Cables rise through the hollow waist of a robot arm, and a fixed pipe must keep them apart from the grease and the turning gears around them. Measured up from the underside of the base's ceiling, where it is bolted with four M6 screws on a 130 mm circle against an O-ring of 105 mm bore, the pipe passes a 105 mm bore in the base up to 24 mm, then turning bores of 112 mm and more, then a shaft seal for 105 mm that runs on it from 185 to 197 mm, and must end above the turret's rim at 225 mm. A rubber grommet made for a 92 mm bore, and 86 mm wide inside, is pressed into the pipe's top end to guard the cables. The cable bundle is 56 mm thick and twists by 185° each way, the seal turns at up to 130° a second, and 60 pipes are made a year.

The shaft seal fixes the outside at 105 mm, less 0.12 so that it slides into the base. That leaves 3.5 mm to the nearest turning bore.

Inside I open it to 92 mm, as the grommet needs. The 56 mm bundle then has 18 mm all round, and 15 mm within the grommet, and can twist without rubbing, and a wall of over 6 mm stays round under the seal.

A flange 146 mm across and 8 mm thick covers the O-ring and takes the four screws from below. The top end stands at 231 mm, 6 above the turret's rim, so grease or water lying there does not run in. Its outer edge is bevelled over the last 6 mm, to 99.5 mm across at the end, because the seal's lip has to slide over it. A seal of this size wants the end about 5.5 mm narrower than the shaft. A smaller bevel, to 102 mm, would narrow it by only 2.9 mm, and the lip might catch and fold.

I turn it from hollow bar in C45. The flange then needs no weld that could warp the sealing surface, and the seal runs on solid steel. Turning alone leaves a fine spiral that can carry grease past the lip, so from 180 to 202 mm the outside is finished by plunge grinding, to the same diameter and Ra 0.2 to 0.8 µm.

CAD program (CadQuery, mm):

```python
"""Cable pipe."""

import cadquery as cq

PIPE_D = 105
SPIGOT_PLAY = 0.12
CLEARANCES = {4: (4.5, 8), 5: (5.5, 10), 6: (6.6, 11), 8: (9, 15), 10: (11, 18), 12: (13.5, 20), 16: (17.5, 26), 20: (22, 40)}  # hole, counterbore


def ring(workplane, d, count):
    """A bolt circle that straddles the axes."""
    return workplane.polarArray(d / 2, 180 / count, 360, count)


CABLE_PIPE = [(48, -8), (73, -8), (73, 0), ((PIPE_D - SPIGOT_PLAY) / 2, 0), ((PIPE_D - SPIGOT_PLAY) / 2, 225), (49.75, 231), (48, 231), (46, 229), (46, -6)]  # the bevel at the top leads the seal's lip on

piece = cq.Workplane("XZ").polyline(CABLE_PIPE).close().revolve(360, (0, 0), (0, 1))
screws = ring(piece.faces("<Z").workplane(origin=(0, 0, -8)), 130, 4)

result = screws.hole(CLEARANCES[6][0])
```
